A tracked carrier has road wheels in rows. This member runs lengthwise between the middle and inner rows and holds the inner ends of four axles. Lengths count rearward from the first axle, heights from the axle line.
- Axle bosses, 31.9 mm outside, at 0, 148, 296 and 450 mm.
- Frame feet, 40 mm long and 20 mm wide, stand at height +20, centred at 74 and 373 mm.
- A tensioner guide lies at the same height from -48 to 54 mm; the member must carry it from at least -25 mm on.
- A drive tie, 40 mm long, lands at height +20, centred at 540 mm.
- Wheel faces leave a gap 40 mm wide.
- Track teeth pass below, with tips at -34. Behind the last axle they rise, to -25 at 560 mm.
- A blow of 2,100 N upward on the drive, at 642 mm, may come through the tie.
- Mud and rain; 600 a year.

The blow decides the section. About the rear frame foot it makes 2,100 N x 269 mm = 565 N m. A 40 x 20 x 3 mm tube on edge has 2,800 mm³, so it sees about 200 MPa even if it takes the whole blow alone. S355 carries that; S235 would be close to yield.

On edge, the tube also leaves 4 mm of wall above and below each 32 mm boss hole, and 10 mm to the wheels on either side. It reaches 20 mm above the axle line, where the feet land.

It is sawn from stock and drilled at the four axles, and the bosses and feet are welded to it. The front end stands 30 mm ahead of the first axle. The tail is mitred at 45 degrees: its top runs on to 560 mm, under the full length of the tie, while its underside stops at 520 mm. A square end would leave about 5 mm over the rising teeth. The open mitre also lets water out.

CAD program (build123d, mm):

```python
"""Inner rail. x runs rearward, with the first axle at x = -230, and y runs up from the axle line. Runs on to carry the drive; its tail is mitred, to clear the rising guide teeth and to drain."""

from build123d import *

STATIONS = (-230, -82, 66, 220)
TUBE_W, TUBE_H, TUBE_WALL, TUBE_R = 40, 20, 3, 4
RAIL_OVERHANG = 30
RAIL_FRONT, RAIL_REAR = STATIONS[0] - RAIL_OVERHANG, STATIONS[-1] + RAIL_OVERHANG
LONG_TIE_YS = (310, 452)
RAIL_HOLE = 32


def tube_section(plane, w=TUBE_W, h=TUBE_H, wall=TUBE_WALL, r=TUBE_R):
    with BuildSketch(plane) as section:
        RectangleRounded(w, h, r)
        RectangleRounded(w - 2 * wall, h - 2 * wall, r - wall, mode=Mode.SUBTRACT)
    return section.sketch


def make_rail(rear=RAIL_REAR):
    with BuildPart() as rail:
        extrude(tube_section(Plane.YZ.offset(RAIL_FRONT)), rear - RAIL_FRONT)
        with Locations(*[(at, 0) for at in STATIONS]):
            Hole(RAIL_HOLE / 2)
    return rail.part


with BuildPart() as rail:
    add(make_rail(LONG_TIE_YS[0] + TUBE_W))
    split(bisect_by=Plane((LONG_TIE_YS[0], 0, 0), z_dir=(-1, 1, 0)))

result = rail.part
```
